Two of these hold a resolver, a ring-shaped angle sensor, on the back of a motor, so 5,000 are needed a year. Each is fixed by one M4 screw with a 7 mm head, 32 mm from the sensor's axis, on a flat platform. The sensor is 36.83 mm across. Its groove, 33.8 mm across and 1.7 mm wide, begins 0.3 mm above the platform. The part reaches into that groove and presses the sensor down. With the screw slackened, a fitter turns the sensor by hand to set its zero, then locks it. A cover with its wall 41 mm from the axis closes over everything. Expect motor vibration and about 100 °C.

The sensor's land stands 0.3 mm above the platform, so a flat strip that is screwed down has to bend by that much, and the bend is the clamping force. No formed step is needed: the claw is laser-cut from 0.8 mm stainless spring steel 301 and tumbled.

It is 12 mm wide. Depending on whether it lifts from the screw's axis or from the edge of the head, the free length is 13.6 to 10.1 mm and the force about 35 to 85 N. The shorter length gives about 680 MPa of bending stress, which is why it has to be spring steel.

The toe is cut to a 17.1 mm radius about the sensor's axis. It overlaps the land by 1.3 mm and clears the groove's root by 0.2 mm, so the sensor can still turn. The outer end stops 38 mm from the axis, inside the cover, with rounded corners.

CAD program (CadQuery, mm):

```python
"""Resolver claw. Its toe reaches into the resolver's groove; the screw stands at the origin."""

import cadquery as cq

RESOLVER_GROOVE_D = 33.8
CLAW_R = 32
CLAW_W = 12
CLAW_T = 0.8
CLEAR = {3: 3.4, 4: 4.5, 5: 5.5, 8: 9}

claw = (
    cq.Workplane("XY")
    .moveTo(-CLAW_R / 2 + 2.5, 0)
    .rect(CLAW_R + 7, CLAW_W)
    .extrude(CLAW_T)
    .edges("|Z and >X")
    .fillet(3)
    .faces(">Z")
    .workplane(origin=(0, 0, 0))
    .moveTo(-CLAW_R, 0)
    .circle(RESOLVER_GROOVE_D / 2 + 0.2)
    .cutThruAll()
    .moveTo(0, 0)
    .hole(CLEAR[4])
)

result = claw
```
